Inside the dust bin of a robot vacuum cleaner, a silicone flap 0.5 mm thick and 64 mm long lies over the air inlet and must be held down along one edge for good. Two ABS pegs of the bin, 3.1 mm across and 36 mm apart, pass through the flap and stand 1.5 mm above it. With the line through the pegs as datum, the inlet's opening begins 4.2 mm in front, and the flap has to bend up freely by 60° between the two. Air lifts it with about 0.3 N, in dust and hair; 100,000 a year.

A bar across both pegs clamps the flap's root, and its front edge becomes the line about which the flap bends. At 5.4 mm wide, that edge lies 2.7 mm in front of the pegs, so 1.5 mm of flap is left before the opening begins.

The strip has to stay on for good, so it is made of ABS like the pegs and welded to them. It is 1.4 mm thick, and the pegs stand 0.1 mm proud of it for the weld. The holes are 3.1 mm with a small lead-in underneath, and 1.15 mm of material remains beside them.

At 41.4 mm long it ends just past the pegs; 0.3 N of air doesn't call for holding the flap's corners. The ends are rounded so that hair slides off. It is a flat moulding with no undercut.

The model, in build123d:

```python
"""Flap strip. It is welded on the bin's pegs, over the root of the flap."""

import math
from build123d import *

RIB_DRAFT = 0.6
SIDES = (-1, 1)  # left, right
PEG_Y = 18
PEG_D = 3.1
STRIP_W = 5.4
STRIP_T = 1.4
CUT = Mode.SUBTRACT


def slope(angle):
    return math.tan(math.radians(angle))


def post(d, root, tip, draft=RIB_DRAFT, mode=Mode.ADD):
    """A round post or cored hole from its root to its tip, where it is d across."""
    plane = Plane((0, 0, root), x_dir=(1, 0, 0), z_dir=(0, 0, tip - root))
    high = abs(tip - root)
    add(Solid.make_cone(d / 2 + high * slope(draft), d / 2, high, plane) if draft else Solid.make_cylinder(d / 2, high, plane), mode=mode)


def bore(d, mouth, end, lead=0.3):
    """A parallel hole with a lead-in at its mouth."""
    post(d, mouth, end, 0, CUT)
    if lead:
        post(d, mouth, mouth + math.copysign(lead, end - mouth), 45, CUT)


def rounded(length, width, radius, at=(0, 0)):
    with BuildSketch() as outline:
        with Locations(at):
            RectangleRounded(length, width, radius)
    return outline.sketch


with BuildPart() as strip:
    extrude(rounded(STRIP_W, 2 * PEG_Y + STRIP_W, 2), STRIP_T)
    with Locations(*[(0, s * PEG_Y) for s in SIDES]):
        bore(PEG_D, 0, STRIP_T, 0.2)

result = strip.part
```
